- Covers a round motor-driver board in the hollow end of a robot joint, and holds the board down on its cooling pad.
- Datum: the board's outer face. Distances run outwards.
- The board is 54 mm across and 1.6 mm thick, in a 55 mm hollow whose mouth is 18.9 mm out.
- Behind the board are M2.5 threads, 5 mm deep, on a 45 mm circle at 0°, 120° and 240°. The board has matching holes.
- Two cable sockets, 7 mm radially by 17 mm across and 7 mm tall, are centred 17 mm from the axis at 60° and 180°. Plugs go in from outside.
- Components need at least 3 mm above the board.
- Only handling loads; 300 a year.

The same three screws can close the lid and clamp the board, so the lid carries three posts that reach down to the board at the screw positions. Tightening them presses the board onto its ledge and squeezes the cooling pad.

The lid is a shallow cap, 54.4 mm across, with a 1.5 mm roof and a 1 mm rim. Inside it leaves 3.4 mm for components. Two 8 × 18 mm openings give each socket 0.5 mm all round. The sockets stand 2.1 mm above the roof, so plugs seat without touching it.

Outside, the posts rise 8 mm above the roof and are counterbored 3 mm deep for the screw heads. From there an M2.5 × 16 screw gets 4.5 mm of the 5 mm thread.

Posts on both faces, thin walls and 300 pieces a year suit PA12 printed from powder. A low ring stands round the middle of the roof.

The model, in CadQuery:

```python
"""Driver lid. The board's outer face is at z = 16.9, and z falls outwards, so the roof's outer face is at z = 12."""

import math
import cadquery as cq


def polar(r, angle):
    return (r * math.cos(math.radians(angle)), r * math.sin(math.radians(angle)))


def bolt_circle(d, count, start=0):
    return [polar(d / 2, start + k * 360 / count) for k in range(count)]


CLEAR = {2.5: 2.9, 3: 3.4, 4: 4.5, 5: 5.5}
COUNTERBORE = {2.5: 5, 3: 6, 4: 8, 5: 9.5}
HOLLOW_D = 55
LEDGE_Z = 18.5
BOARD_T = 1.6
LID_Z = 12
POST_D = 7.5
POST_Z = 4
POST_SEAT = 7
POST_CIRCLE = 45
POSTS = bolt_circle(POST_CIRCLE, 3)
SOCKET_R = 17
SOCKET_ANGLES = {1: 60, -1: 180}
SOCKET = (7, 17, 7)


def level(z):
    """A workplane looking up at height z."""
    return cq.Workplane("XY", origin=(0, 0, z))


board = LEDGE_Z - BOARD_T

cup = level(LID_Z).circle((HOLLOW_D - 0.6) / 2).extrude(board - LID_Z)
hollow = level(LID_Z + 1.5).circle((HOLLOW_D - 2.6) / 2).extrude(board - LID_Z - 1.5)
posts = level(POST_Z).pushPoints(POSTS).circle(POST_D / 2).extrude(LID_Z - POST_Z)
bosses = level(LID_Z).pushPoints(POSTS).circle(6 / 2).extrude(board - LID_Z)
ring = level(LID_Z - 1).circle(25 / 2).circle(19 / 2).extrude(2).faces("<Z").edges().chamfer(0.3)

screws = level(POST_Z).pushPoints(POSTS).circle(CLEAR[2.5] / 2).extrude(board - POST_Z)
heads = level(POST_Z).pushPoints(POSTS).circle(COUNTERBORE[2.5] / 2).extrude(POST_SEAT - POST_Z)

socket = (
    level(LID_Z - 2)
    .center(SOCKET_R, 0)
    .rect(SOCKET[0] + 1, SOCKET[1] + 1)
    .extrude(board - LID_Z + 2)
    .edges("|Z")
    .fillet(0.5)
)

lid = cup.cut(hollow).union(posts).union(bosses).union(ring).cut(screws).cut(heads)
for angle in SOCKET_ANGLES.values():
    lid = lid.cut(socket.rotate((0, 0, 0), (0, 0, 1), angle))

result = lid
```
